Please design the piece that carries the position encoder behind the holding brake of an electric cylinder. The brake is 88 mm in diameter with a flat rear face, our datum. Three M4 screws run through the brake from behind, on a 78 mm circle.

Seen from the rear, counted anticlockwise from the right, the screws are at 90, 210 and 330°. The encoder's spring plate is 0.5 mm thick and takes two M3 x 5 screws, 60 mm apart, at 0 and 180°. The encoder body is 50 mm across and, with its collar, 34 mm long. It grips a 10 mm shaft that turns at up to 3,350 rpm and ends 39 mm behind the datum. The cover's wall is at 40.5 mm, its bore 98 mm.

The brake's two leads come out 34 mm from the axis at 45°, and their plug needs a 12 mm hole. The only load is the encoder, under 0.2 kg. The space is dry. We build 600 cylinders a year.

All the interfaces lie on two parallel planes, so a flat ring is enough. It is laser-cut from 5 mm 6061-T6 plate, then drilled and tapped in a jig and tumbled. No bending or turning is needed.

The outside matches the brake's 88 mm. The three M4 brake screws also clamp the ring, through 4.5 mm holes, so it needs no screws of its own.

The thickness follows from the encoder screws. Under the 0.5 mm spring plate an M3 x 5 screw reaches 4.5 mm into the ring, so it has a full thread and still stops 0.5 mm short of the brake. Ring and encoder together take 39 mm, which brings the collar level with the end of the shaft.

The 24 mm centre hole clears the 10 mm shaft by 7 mm all round. The 12 mm hole for the brake's plug starts 28 mm from the axis, 3 mm outside the encoder body, and leaves 4 mm of metal to the rim.

The model, in build123d:

```python
"""Encoder mount."""

import math
from build123d import *

M4 = 4
BRAKE_D = 88
BRAKE_CIRCLE = 78
MOUNT_D = BRAKE_D
MOUNT_T = 5
MOUNT_BORE = 24
COIL_R, COIL_ANGLE, COIL_HOLE = 34, 45, 12  # the brake's leads and their plug pass through the mount here
ENCODER_CIRCLE = 60
ENCODER_SCREW_D = 3
LOW = (Align.CENTER, Align.CENTER, Align.MIN)
CUT = Mode.SUBTRACT


def polar(radius, angle):
    return radius * math.cos(math.radians(angle)), radius * math.sin(math.radians(angle))


COIL = polar(COIL_R, COIL_ANGLE)
BRAKE_HOLES = [polar(BRAKE_CIRCLE / 2, a) for a in (90, 210, 330)]
ENCODER_HOLES = [polar(ENCODER_CIRCLE / 2, a) for a in (0, 180)]


def rounds(z, *steps, mode=Mode.ADD):
    """Cylinders on the z axis, one after the other from z; each step is (diameter, z of its end)."""
    for d, end in steps:
        with Locations((0, 0, min(z, end))):
            Cylinder(d / 2, abs(end - z), align=LOW, mode=mode)
        z = end


def holes(places, z, d, deep):
    """Holes along the axis from the face at z; a negative depth goes toward the front."""
    with Locations(*[(x, y, z + deep / 2) for x, y in places]):
        Cylinder(d / 2, abs(deep), mode=CUT)


def ring(outer, inner, length):
    with BuildPart() as part:
        rounds(0, (outer, length))
        rounds(0, (inner, length), mode=CUT)
    return part.part


with BuildPart() as mount:
    add(ring(MOUNT_D, MOUNT_BORE, MOUNT_T))
    holes(BRAKE_HOLES, 0, M4 + 0.5, MOUNT_T)
    holes(ENCODER_HOLES, 0, ENCODER_SCREW_D, MOUNT_T)
    holes([COIL], 0, COIL_HOLE, MOUNT_T)

result = mount.part
```
